Eight battery blocks of 260 x 180 x 245 mm, 31 kg each, hang under a cart's deck in this carrier, which goes in and out from below. Measured from its middle, it bolts up against two frame flanges with M12 threads 590 mm to each side, three a side at a pitch of 220. The flanges' inner edges are 568 mm out. Lengthwise, cross flanges leave 755 mm clear. The blocks stand in two rows of four across the cart, level with the flanges' undersides. Two bars with 5 mm of compressed sponge hold them down from above, on M8 bolts at 594 x 368 mm. Two steel angles, 480 mm long and 51 mm high, keep the rows from sliding out at the ends; they are separate pieces, welded to the carrier's floor before painting, with their upright faces 365 mm to each side of the middle. The hall is dusty and the floor uneven. 80 are needed a year.

The blocks weigh 248 kg and hang between bolts 1,180 mm apart, so the carrier is also a beam. It is laser cut from 4.76 mm S235, bent to a channel and painted. The floor is 530 mm wide inside, for two rows of blocks with a little play.

The walls are 250 mm high, which is a block plus its compressed sponge, so the bars come down on the 48 mm lips at the right squeeze. They run 1,120 mm across the cart and stop 8 mm short of the flanges at each end. Beyond them only the floor goes on, 500 mm wide, to reach the six bolts.

That bare floor is the weakest place. With about 305 kg in all, each end carries 1.5 kN over the 30 mm from wall to bolts: 45 N m on 500 x 4.76 mm, or 24 MPa on average. This leaves room for shocks from the floor.

The part in CadQuery (millimetres):

```python
"""Battery tray. z = 0 is the floor that the blocks stand on; the walls run along y."""

import cadquery as cq

BLOCK = (260, 180, 245)
COLUMN_PITCH = 184
TRAY_T, TRAY_W, TRAY_LIP, TRAY_WALL_HALF, TRAY_TAB_W = 4.76, 530, 48, 560, 500
HANG_Y, HANG_END = 590, 630  # bolts into the inner flanges; ends of the trays
TRAY_BOLT_PITCH = 220
BAR_HOLES = 594
SPONGE_FITTED = 5
METRIC = {8: 9, 12: 13.5}  # clearance hole diameters

TRAY_DEPTH = BLOCK[2] + SPONGE_FITTED

t, w, lip = TRAY_T, TRAY_W / 2, TRAY_W / 2 + TRAY_T + TRAY_LIP

tray = (
    cq.Workplane("XZ")
    .moveTo(0, 0)
    .lineTo(w - t, 0)
    .tangentArcPoint((t, t))
    .lineTo(w, TRAY_DEPTH - 2 * t)
    .tangentArcPoint((2 * t, 2 * t))
    .lineTo(lip, TRAY_DEPTH)
    .lineTo(lip, TRAY_DEPTH - t)
    .lineTo(w + 2 * t, TRAY_DEPTH - t)
    .tangentArcPoint((-t, -t))
    .lineTo(w + t, t)
    .tangentArcPoint((-2 * t, -2 * t))
    .lineTo(0, -t)
    .mirrorY()
    .extrude(TRAY_WALL_HALF, both=True)
)
tabs = cq.Workplane("XY", origin=(0, 0, -t)).box(TRAY_TAB_W, 2 * HANG_END, t, centered=(True, True, False))

result = (
    tray.union(tabs)
    .copyWorkplane(cq.Workplane("XY", origin=(0, 0, TRAY_DEPTH)))
    .rarray(TRAY_BOLT_PITCH, 2 * HANG_Y, 3, 2)
    .hole(METRIC[12])
    .rarray(BAR_HOLES, 2 * COLUMN_PITCH, 2, 2)
    .hole(METRIC[8])
)
```
